The elbow of a robot arm has an opening through which its leads are reached. Design what closes it.

- The opening lies in a flat oval face of 164 x 116 mm, cut at 45° across the elbow's outer corner.
- M3 threads in that face, from its centre: four at ±71 mm along and ±21 mm across, two at ±53.5 mm across the middle. M3 x 8 screws must reach 5 mm in.
- The hollow behind measures about 119 x 98 mm.
- Liquid gasket seals the joint against dust and splashes.
- This corner swings through the work cell and gets knocked, so it should have no sharp corner, and no screw heads should stand out.
- It is opened only for repairs. 300 a year.

A flat plate would close the hole, but it would leave the elbow with two hard edges where the 45° cut meets its legs. I make the lid a low dome, 22 mm high in the middle and 5 mm at the rim, so the outer corner is rounded off. Left as cut, the rim's edges would still be sharp corners all round, of 90° below and about 113 to 122° above. So I round the upper edge to a 2 mm radius and break the lower one by 0.5 mm.

Its outline is an oval of 170 x 118 mm. It stands 3 mm past the face at the ends and 1 mm at the sides, and covers the seam all round.

At 300 a year it is milled from 6061-T6 and anodised. The inside is hollowed as a second dome over 80% of the outline, with 3 mm left at the crown. The rim that remains is 17 mm wide at the ends and almost 12 mm at the sides, which gives the gasket a broad seat and the screws solid metal.

The six counterbores go down to 3 mm above the seat. An M3 x 8 screw then reaches 5 mm into the elbow, and its head lies below the dome.

CAD program (build123d, mm):

```python
"""Shoulder elbow lid."""

from math import radians, sqrt, tan
from types import SimpleNamespace as Sizes
from build123d import *

THREAD = {
    2.5: Sizes(pitch=0.45, core=2.05, free=2.9, bore=5, head=4.5),
    3: Sizes(pitch=0.5, core=2.5, free=3.4, bore=6, head=5.5),
    4: Sizes(pitch=0.7, core=3.3, free=4.5, bore=7.5, head=7),
    5: Sizes(pitch=0.8, core=4.2, free=5.5, bore=9, head=8.5),
    6: Sizes(pitch=1, core=5, free=6.6, bore=11, head=10),
    8: Sizes(pitch=1.25, core=6.8, free=9, bore=15, head=13),
}
LARGE = Sizes(
    name="Large", head_d=116, body_d=102, ridge=73, ridge_r=24, taper=(0, 24), out=75, end=-110,
    end_ridge=68, slim=1, edge=9, cover_m=3, cover_pcd=91, cover_screw=30,
    ring_d=120, ring_w=25, lug_r=66, ring_m=5, ring_screw=20, ring_screw_r=60.5,
    neck_d=100, lip_d=110, lip_t=4, pilot_d=80, dowel_d=5, dowel_pcd=91,  # coupling under the ring
    board_d=72, board_pcd=64, way_d=56, seal_d=112, seal_w=6,
    gear_d=110, gear_t=9, gear_pcd=102, gear_m=4, gear_screw=16, gear_body=90, gear_depth=27.5, gear_out=21, gear_in=33.5,
    out_d=76, out_pcd=57, out_screw=12, in_d=46, in_pcd=40, in_m=3, gear_shaft=35, gear_bore=29, ratio=160,
    stator_d=85, stack=13, coil=5.5, gap_d=63, rotor_bore=51, slots=18, poles=20, bore_d=82, recess_d=96,
    shaft_bore=25, brake_seat=33, flats=31, brake_d=76, brake_pcd=66,
    bearing=(30, 42, 7), spring=(35, 41.6, 0.5, 2, 4), clip=(29, 1.5, 2.3),
    encoder_d=44, cavity_d=95, shield_pcd=88, slot_w=14, channel_x=60, standoff=17,
    elbow_z=74, collar=60, arm_d=90, lid=(85, 59), lid_rim=5, lid_h=22, lid_screws=(71, 21, 53.5), lid_m=3,
    hollow=(84, 98, 30),
)
SMALL = Sizes(
    name="Small", head_d=86, body_d=80, ridge=51, ridge_r=16, taper=(14, 26), out=72, end=-105,
    end_ridge=50, slim=0.5, edge=6, cover_m=2.5, cover_pcd=72, cover_screw=25,
    ring_d=90, ring_w=20, lug_r=50.5, ring_m=4, ring_screw=16, ring_screw_r=45.5,
    neck_d=74, lip_d=82, lip_t=3.5, pilot_d=60, dowel_d=4, dowel_pcd=67,  # coupling under the ring
    board_d=52, board_pcd=45, way_d=38, seal_d=82, seal_w=5,
    gear_d=80, gear_t=7, gear_pcd=74, gear_m=3, gear_screw=12, gear_body=64, gear_depth=28.5, gear_out=20, gear_in=35.5,
    out_d=54, out_pcd=40, out_screw=10, in_d=34, in_pcd=28, in_m=2.5, gear_shaft=24, gear_bore=19, ratio=120,
    stator_d=60, stack=14, coil=4, gap_d=44, rotor_bore=36, slots=12, poles=14, bore_d=58, recess_d=74,
    shaft_bore=17, brake_seat=22, flats=20.6, brake_d=56, brake_pcd=46,
    bearing=(20, 32, 7), spring=(26.4, 31.6, 0.4, 1.6, 3), clip=(19.2, 1.2, 1.75),
    encoder_d=38, cavity_d=75, shield_pcd=66, slot_w=12, channel_x=41, standoff=12,
    elbow_z=55, collar=46, arm_d=66, lid=(62, 43.5), lid_rim=4, lid_h=16, lid_screws=(52, 15.5, 39), lid_m=2.5,
    hollow=(58, 68, 20),
)
FLANK = 15
GRIP_T = 3
FLANGE_T = 14
SHIELD_BACK = -56
SPIDER_POST = 25
SPIDER_Z = SHIELD_BACK - SPIDER_POST
SPIDER_BACK = SPIDER_Z - GRIP_T
ARM_WALL = 3
ARM_BOND = 0.2
SPIGOT_WALL = 3.5
ARM_SKIM = 1  # a tube's ends are bored this much over its drawn bore
LID_GRIP = 3
LID_WALL = 3
LID_HOLLOW = 0.8
LID_ROUND, LID_BREAK = 2, 0.5  # on the rim's upper and lower edges
DOWN = (Align.CENTER, Align.CENTER, Align.MAX)
for s in (LARGE, SMALL):
    s.shoulder = s.ring_w / 2 + 0.5  # from the mating plane to the body beside the ring
    s.lip_root = s.lip_t + (s.lip_d - s.neck_d) / 2 * tan(radians(FLANK))
    s.front = s.out - s.ring_w / 2 - 1
    s.seat = s.out - FLANGE_T - s.gear_out
    s.input = s.seat - s.gear_in
    s.stack_z = s.input - 2 - s.stack
    s.hub_z = s.slot_floor = s.stack_z - 2
    s.bearing_z = SHIELD_BACK + s.bearing[2]
    s.board_z = SPIDER_BACK - s.standoff
    s.cover_grip = s.cover_screw - 2 * s.cover_m
    s.reader_x = -(s.encoder_d / 2 + 7)
    s.spigot_d = s.arm_d - 2 * ARM_WALL + ARM_SKIM - ARM_BOND
    s.spigot_bore = s.arm_d - 2 * ARM_WALL - 2 * SPIGOT_WALL


def at(plane, points):
    return [plane.location * Pos(*p) for p in points]


def bore(d, depth):
    Cylinder(d / 2, depth, align=DOWN, mode=Mode.SUBTRACT)


def counterbored(m, depth, through):
    bore(THREAD[m].bore, depth)
    bore(THREAD[m].free, through)


def lid_holes(s):
    x, y, side = s.lid_screws
    return [(x, y), (0, side), (-x, y), (-x, -y), (0, -side), (x, -y)]


def dome(s, share, rim, height):
    """An oval dome over the given share of the lid's outline: an arc across it, swung along it."""
    (a, b), rise = (share * size for size in s.lid), height - rim
    along, across = ((half**2 + rise**2) / (2 * rise) for half in (a, b))
    edge = height - across + sqrt(across**2 - (b + 1) ** 2)
    axis = Axis((0, 0, height - along), (0, 1, 0))
    with BuildPart() as vault:
        with BuildSketch(Plane.YZ, mode=Mode.PRIVATE) as arch:
            with BuildLine():
                ThreePointArc((-b - 1, edge), (0, height), (b + 1, edge))
                Polyline((b + 1, edge), (b + 1, -10), (-b - 1, -10), (-b - 1, edge))
            make_face()
        revolve(arch.sketch.rotate(axis, -45), axis, 90)
        with BuildSketch():
            Ellipse(a, b)
        extrude(amount=height + 1, mode=Mode.INTERSECT)
    return vault.part


s = LARGE

outside, inside = dome(s, 1, s.lid_rim, s.lid_h), dome(s, LID_HOLLOW, -0.5, s.lid_h - LID_WALL)
with BuildPart() as lid:
    add(outside)
    fillet(lid.faces().sort_by(Axis.Z)[-1].edges(), LID_ROUND)
    chamfer(lid.faces().sort_by(Axis.Z)[0].edges(), LID_BREAK)
    add(inside, mode=Mode.SUBTRACT)
    with Locations(at(Plane.XY.offset(s.lid_h), lid_holes(s))):
        counterbored(s.lid_m, s.lid_h - LID_GRIP, s.lid_h)

result = lid.part
```
